One side of a dry box on an underwater arm is open, and a panel has to close it and carry the connectors. The side measures 288 x 292 mm, and the opening 254 x 258 mm. An O-ring lies in the box's rim, its centre 14 mm in from the outer edge; fixings have to stay outside it. The panel takes four underwater connectors with M24 x 1.5 studs 22 mm long and hexagons 41 mm across flats. A 17 mm cable plugs into one, and divers fit the others with gloves on. The box holds air at up to 0.42 bar above the water and is pumped empty for leak tests, which presses the panel in with 1 bar. A single panel a year is made.

The panel is flat and its seal lies in the box, so it can be laser-cut from 6061-T6 plate, with no groove to mill.

At 7.94 mm thick it sees about 0.31 x 0.1 x 254² / 7.94² = 32 MPa under 1 bar. The same thickness gives the connectors' M24 x 1.5 threads five turns, and a nut behind locks each stud.

Outwards, 0.42 bar over the sealed area pushes with 2.9 kN. Sixteen M5 screws take 180 N each; there are so many to keep the O-ring evenly pressed, with no more than 69 mm between them. They stand 9 mm in from the edge, outside the seal.

The connectors are set 70 mm apart one way and 96 mm the other. That leaves at least 22 mm between the hexagons' corners for gloved fingers. The outer edge has a 1.5 mm chamfer, as hands pass over it.

The part in FreeCAD (millimetres):

```python
"""Connector plate."""

import FreeCAD as App
import Part
from FreeCAD import Vector

EDGE = 0.5  # lead-in on turned edges, and the break on cut edges that a hand meets
CLEARANCE = {3: 3.4, 4: 4.5, 5: 5.5, 6: 6.6, 8: 9, 10: 11, 12: 13.5}  # ISO 273, medium
HEAD_Y = 288
HEAD_Z = 292
HEAD_EDGE = 1.5
PANEL_T = 7.94
PANEL_MARGIN = 9
PANEL_BOLTS = 5
FITTING_AT = (35, 48)
FITTING_THREAD = 24


def edges_at_z(shape, z):
    return [e for e in shape.Edges if abs(e.CenterOfMass.z - z) < 0.01]


PANEL_STEPS = [k / (PANEL_BOLTS - 1) - 0.5 for k in range(PANEL_BOLTS)]
PANEL_BOLT_AT = [Vector(u * (HEAD_Y - 2 * PANEL_MARGIN), v * (HEAD_Z - 2 * PANEL_MARGIN), 0) for u in PANEL_STEPS for v in PANEL_STEPS if max(abs(u), abs(v)) == 0.5]
FITTINGS_AT = [Vector(u * FITTING_AT[0], v * FITTING_AT[1], 0) for v in (-1, 1) for u in (1, -1)]
PANEL_HOLES = [Part.makeCylinder(CLEARANCE[5] / 2, PANEL_T, at) for at in PANEL_BOLT_AT]
PANEL_HOLES += [Part.makeCylinder(FITTING_THREAD / 2, PANEL_T, at) for at in FITTINGS_AT]

plate = Part.makeBox(HEAD_Y, HEAD_Z, PANEL_T, Vector(-HEAD_Y / 2, -HEAD_Z / 2, 0))
plate = plate.makeFillet(3, edges_at_z(plate, PANEL_T / 2))
plate = plate.makeChamfer(HEAD_EDGE, edges_at_z(plate, PANEL_T))
plate = plate.makeChamfer(EDGE, edges_at_z(plate, 0))
plate = plate.cut(PANEL_HOLES)

result = plate
Part.show(result)
```
